- Where it works: inside a closed box girder that hangs on the front of a column. It receives the bolts that hold the girder there.
- Six are needed in each gantry, so 240 a year.
- The bolts are M16 and come through the column's head plate and the girder's 15 mm back web. They reach 20 mm past the web's inner face.
- Bolt heights above the girder's bottom flange: 60, 360 and 660 mm, in one vertical line.
- The flanges are 720 mm apart. A cross wall stands 40 mm to one side of the bolt line.
- Once the girder is welded shut, nobody can reach these bolts from inside.
- Worst pull: 35 kN on the top bolt, with the gantry's boom fully loaded beside this column.

Loose nuts are ruled out, because no spanner reaches them in the closed girder. The threads must be in something fixed, so this is a tapped bar welded in before the box is shut.

I saw it from 80 x 20 flat S235, 720 mm long, so that it touches both flanges and can be welded to them as well as to the web. With the bolts on its centre line, half of the 80 mm width just reaches the cross wall, and the pull can pass into that too.

It has three M16 threads right through, drilled in a jig. All 20 mm engage, which is 1.25 diameters. At 35 kN the thread shears with about 35,000 / (0.8 × π × 16 × 20) = 44 MPa. That leaves room for the bolts' preload in mild steel.

In a plain sawn bar no bolt could hold. So the threads sit at the bolts' heights, on the centre line at 60, 360 and 660 mm from the lower end, drilled 14 mm right through and tapped M16. The model shows each as a smooth hole of the thread's outer diameter, 16 mm.

The model, in build123d:

```python
"""Runway nut bar, drawn lying down: x = 0 is the end on the bottom flange, and x runs up the girder. The face at z = -10 lies on the back web."""

import math
from collections import defaultdict, namedtuple
from functools import cache
from build123d import *

X = Vector(1, 0, 0)
Y = Vector(0, 1, 0)
CUT = Mode.SUBTRACT


def polar(radius, angle):
    return radius * math.cos(math.radians(angle)), radius * math.sin(math.radians(angle))


PITCH = {3: 0.5, 4: 0.7, 5: 0.8, 6: 1, 8: 1.25, 10: 1.5, 12: 1.75, 16: 2, 20: 2.5}  # ISO 261
BAY = 4000
RUNWAY_Z = 3470
RUNWAY_DEPTH = 760
RUNWAY_WIDTH = 450
RUNWAY_TOP = RUNWAY_Z + RUNWAY_DEPTH / 2
PLATE = 12
FLANGE = 20
HEAVY = 30
BACK_WEB = 15
SADDLE_PLATE = 24
CLEANER_TILT = 22  # the torch cleaner leans toward the arm
COLUMN = 740 + PLATE
COLUMN_LIFT = 40
COLUMN_START = COLUMN_LIFT + HEAVY
BUTTRESS_REACH = 480
BUTTRESS_HEIGHT = 1180
SEAT, BED = 21, 3  # a welded bar, and the part of it that is the moulded bed
GUIDE_HEIGHT = 70
BOOM_Z = 3515
BOOM_WIDTH = 560 + 2 * PLATE
BOOM_DEPTH = 640
BOOM_TIP = -3165
CARRIAGE_FRONT = -SEAT - GUIDE_HEIGHT - SADDLE_PLATE
BOOM_ROOT = CARRIAGE_FRONT - BED - HEAVY
BOOM_LENGTH = BOOM_ROOT - BOOM_TIP
BOOM_BOTTOM = BOOM_Z - BOOM_DEPTH / 2
SLIDE_LENGTH = 2440
RAIL_LENGTHS = dict(X=BAY // 2, Y=2980, Z=SLIDE_LENGTH - 40)
SADDLE_Z = (3200, 3840)
BUFFER = (80, 70)
POST_D = 100
POST_LOW = 1818
TRACK_TOP = 1050
DECK_X = (-3500, -1550)
DECK_Z = 1245
DECK = 10
RAILING, RAILING_TOP, RAILING_BAY = 40, 1810, 670
SLOPE = math.degrees(math.atan2(BUTTRESS_REACH, BUTTRESS_HEIGHT))
Stock = namedtuple("Stock", "kind width height wall length mitres", defaults=((0, 0),))
BARS = {  # sawn lengths
    "Column wall": Stock("rect", COLUMN - PLATE, PLATE, 0, RUNWAY_TOP - COLUMN_START - PLATE),
    "Runway flange": Stock("rect", RUNWAY_WIDTH, FLANGE, 0, BAY - 2 * FLANGE),
    "Runway back web": Stock("rect", RUNWAY_DEPTH - 2 * FLANGE, BACK_WEB, 0, BAY - 2 * FLANGE),
    "Runway nut bar": Stock("rect", 80, FLANGE, 0, RUNWAY_DEPTH - 2 * FLANGE),
    "Boom top": Stock("rect", BOOM_WIDTH - 2 * PLATE, PLATE, 0, BOOM_LENGTH),
    "Boom bottom": Stock("rect", BOOM_WIDTH - 2 * PLATE, PLATE, 0, BOOM_LENGTH),
    "Boom guide web": Stock("rect", BOOM_DEPTH, PLATE, 0, BOOM_LENGTH),
    **{f"{k} {side} seat": Stock("rect", width, SEAT - BED, 0, length) for k, length in (RAIL_LENGTHS | dict(X=BAY)).items() for side, width in (("wide", 130), ("narrow", 80))},
    "Saddle spacer": Stock("rect", 40, 20, 0, SADDLE_Z[1] - SADDLE_Z[0] - 40),
    "Chain support": Stock("box", 100, 50, 6, 280),
    "Chain driver": Stock("box", 120, 120, 6, 90),
    "Chain kerb": Stock("rect", 6, 30, 0, BAY),
    "Jack block": Stock("rect", 30, 20, 0, 60),
    "Eye pad": Stock("rect", 60, 25, 0, 100),
    "Striker block": Stock("rect", 60, 60, 0, 140),
    "Striker pad": Stock("rect", BUFFER[0], 10, 0, 180),
    "Guard pipe": Stock("tube", 30, 30, 2, BAY),
    "Guard post": Stock("rect", 20, 20, 0, 290),
    "Track beam": Stock("box", 100, 160, 6, BAY),
    "Track bearer": Stock("box", 100, 120, 6, 860, (0, SLOPE)),
    "Track post": Stock("box", 80, 80, 5, TRACK_TOP - 260 - FLANGE - COLUMN_START),
    "Track fishplate": Stock("rect", PLATE, 120, 0, 400),
    "Track tie": Stock("box", 120, 40, 4, 340),
    "Hose post": Stock("tube", POST_D, POST_D, 8, BOOM_BOTTOM - FLANGE - POST_LOW),
    "Post nut bar": Stock("rect", 100, FLANGE, 0, BOOM_WIDTH - 2 * PLATE),
    "Tow bar": Stock("rect", RAILING, RAILING, 0, RAILING_BAY - RAILING),
    "Guide rib": Stock("rect", 10, 20, 0, 120),
    "Trolley beam": Stock("box", 40, 100, 4, DECK_X[1] - DECK_X[0] - 40),
    "Collector arm": Stock("box", 110, 60, 6, 720),
    "Cleaner arm": Stock("box", 60, 60, 4, 190, (0, -CLEANER_TILT)),
    "Railing post": Stock("box", RAILING, RAILING, 4, RAILING_TOP - RAILING - DECK_Z - DECK),
    "Railing top": Stock("box", RAILING, RAILING, 4, DECK_X[1] - DECK_X[0]),
    "Railing bar": Stock("box", 30, 30, 2, RAILING_BAY - RAILING),
    "Hose arm": Stock("rect", 20, 20, 0, 265),
    "Hose arm end": Stock("rect", 20, 20, 0, 150, (-30, 0)),
}
Drilling = namedtuple("Drilling", "at axis d depth thread through sunk_d sunk reamed")  # at: the mouth; axis points out of it
HOLES = defaultdict(list)
# M16 for the bolts from the column: drilled 14 and tapped right through, and drawn at the thread's outer diameter
HOLES["Runway nut bar"] = [Drilling((x, 0, -FLANGE / 2), (0, 0, -1), 16, FLANGE, FLANGE, True, 0, 0, False) for x in (60, 360, 660)]
FRONT = Plane(origin=(0, 0, 0), x_dir=X, z_dir=-Y)  # sketch x, y are the piece's x, z
SIDE = Plane.YZ  # sketch x, y are the piece's y, z


def outline(plane, points, radius=0):
    with BuildSketch(plane) as sketch:
        Polygon(*points, align=None)
        if radius:
            fillet(sketch.vertices(), radius)
    return sketch.sketch


def spun(points, mode=Mode.ADD):
    """Revolves (radius, z) points about Z."""
    revolve(outline(FRONT, points), Axis.Z, mode=mode)


def tap_drill(size):
    return {8: 6.8, 12: 10.2}.get(size, size - PITCH[size])


@cache
def bit(d, depth, thread, through, sunk_d, sunk, reamed):
    """The room that drill, tap and counterbore leave."""
    core, end = (tap_drill(d) if thread else d) / 2, depth + 0.5 * through
    steps = [(sunk_d / 2, sunk)] * bool(sunk) + [(d / 2, thread)] * bool(thread and not through) + [(d / 2 if through else core, end)]
    points, top = [(0, 0.5)], 0.5
    for radius, deep in steps:
        points += [(radius, top), (radius, -deep)]
        top = -deep
    with BuildPart() as p:
        spun(points + [(0, -end - (not through) * core / math.tan(math.radians(59)))])
    return p.part


def drilled(name):
    """Cuts the holes that HOLES lists for this piece."""
    if HOLES[name]:
        add([Plane(h.at, z_dir=h.axis) * bit(*h[2:]) for h in HOLES[name]], mode=CUT)


name = "Runway nut bar"

s = BARS[name]
spare = s.width * any(s.mitres)
with BuildPart() as p:
    with BuildSketch(SIDE.offset(-spare)):
        if s.kind == "rect":
            Rectangle(s.width, s.height)
        elif s.kind == "box":
            RectangleRounded(s.width, s.height, 2 * s.wall)
            RectangleRounded(s.width - 2 * s.wall, s.height - 2 * s.wall, s.wall, mode=CUT)
        else:
            Circle(s.width / 2)
            Circle(s.width / 2 - s.wall, mode=CUT)
    extrude(amount=s.length + 2 * spare)
    if spare:
        for x, mitre, keep in zip((0, s.length), s.mitres, (Keep.TOP, Keep.BOTTOM)):
            split(bisect_by=Plane((x, 0, 0), z_dir=(*polar(1, -mitre), 0)), keep=keep)
    drilled(name)

result = p.part
```
